Twelve cables enter one end of a die-cast control box on an outdoor robot that is hosed down. Separate glands don't fit side by side. Design the seal for that end.
- Box end: 250 mm wide, 70 mm high, flat over the middle 238 mm. All cables enter in one row, 20 mm above the box's base.
- Cables, as position from the middle / diameter in mm: 103 / 8.5; 79 / 6.5; 61 / 6.5; 37 / 8.5; 10 / 6; −8 / 5.5; −26 / 6; −46 / 7.5; −60 / 8.7; −74 / 5.4; −88 / 8.7; −107 / 5. The two of 8.7 mm are the 48 V supply's plus and minus; the one of 5.4 mm is three separate wires in a sleeve.
- The holes in the box are 3 mm larger than the cables, and their edges must not chafe them.
- Each cable should be held against light pulls, and be hard to put in the wrong place.
- Sun, rain and −10 to 50 °C.
- 20 a year, so no mould.

One rubber strip closes round all twelve cables in the space that they have. Alone it wouldn't seal the gaps between the three wires in the sleeve at −74, and water would run in along them. So neutral-cure silicone is worked in between these wires, where the sleeve passes through the strip, before the sleeve is drawn into its hole; it cures before the robot is hosed down. I cut the strip from 6 mm EPDM sheet, which stands sun and rain, and punch the holes; at 20 a year a mould wouldn't pay.

Each hole is 12% smaller than its cable, from 4.4 mm for the 5 mm cable to 7.7 mm for the 8.7 mm ones. The stretched rubber grips and seals, and it holds the cable in the middle of the larger hole in the box, away from the metal edge. The different sizes also help to show which cable goes where, but they aren't enough: 8.5, 6.5, 6 and 8.7 mm each occur twice, and the 5.4 and 5.5 mm ones get the same 4.8 mm hole. Swapping the two 8.7 mm cables would reverse the supply. So a printed outdoor label numbers the twelve holes, and each cable gets a tag with its number before it goes in. The label sticks to the box just above the strip, where 36 mm of the end is free; paint on the rubber would flake as the holes stretch.

The strip is 236 × 28 mm with 3 mm corners, so it stays on the flat part of the box's end. It leaves about 8 mm for glue above and below the largest holes in the box. The tightest web, between the cables at −46 and −60, is nearly 7 mm wide, enough that stretching one hole doesn't open the next.

The part in build123d (millimetres):

```python
"""Front entry strip.

z = 0 is the row of cables, 20 mm above the box's base; y runs from the middle of the box's end.
The strip lies on that end at x = 0 and grows outward, toward -x.
A label on the box above it numbers the holes; the sleeve at y = -74 is filled with silicone where it passes through.
"""

from build123d import *

BOX = (255, 250, 70)
ENTRY_T = 6
WHEEL_CABLE = 8.5
ENTRIES = {
    "J1": (-1, 103, WHEEL_CABLE), "J2": (-1, 79, 6.5), "J3": (-1, 61, 6.5), "J4": (-1, 37, WHEEL_CABLE), "J13": (-1, 10, 6), "J19": (-1, -8, 5.5),
    "J20": (-1, -26, 6), "J22": (-1, -46, 7.5), "J17": (-1, -60, 8.7), "J16": (-1, -74, 5.4), "J18": (-1, -88, 8.7), "J14": (-1, -107, 5),
    "J9": (1, 107, 6.5), "J10": (1, 86, 6.5), "J11": (1, 65, 6.5), "J12": (1, 44, 6.5), "J21": (1, 18, 6), "J5": (1, -9, WHEEL_CABLE),
    "J6": (1, -33, 6.5), "J7": (1, -54, 6.5), "J8": (1, -78, WHEEL_CABLE), "J15": (1, -104, 5),
}
CUT = Mode.SUBTRACT
BASE = (Align.CENTER, Align.CENTER, Align.MIN)


def at_x(x):
    """Sketch in (y, z), growing toward +x."""
    return Plane.YZ.offset(x)


def bosses(plane, points, d, height, mode=Mode.ADD):
    with Locations(*[plane.location * Pos(*p, min(height, 0)) for p in points]):
        Cylinder(d / 2, abs(height), align=BASE, mode=mode)


def holes(plane, points, d, depth):
    bosses(plane, points, d, depth, CUT)


def pads(plane, points, a, b, r):
    """Rectangles with round corners."""
    with BuildSketch(plane) as sketch:
        with Locations(*points):
            RectangleRounded(a, b, r)
    return sketch.sketch


which = -1

with BuildPart() as part:
    extrude(pads(at_x(0), [(0, 0)], BOX[1] - 14, 28, 3), which * ENTRY_T)
    for end, y, d in ENTRIES.values():
        if end == which:
            holes(at_x(0), [(y, 0)], round(0.88 * d, 1), which * ENTRY_T)

result = part.part
```
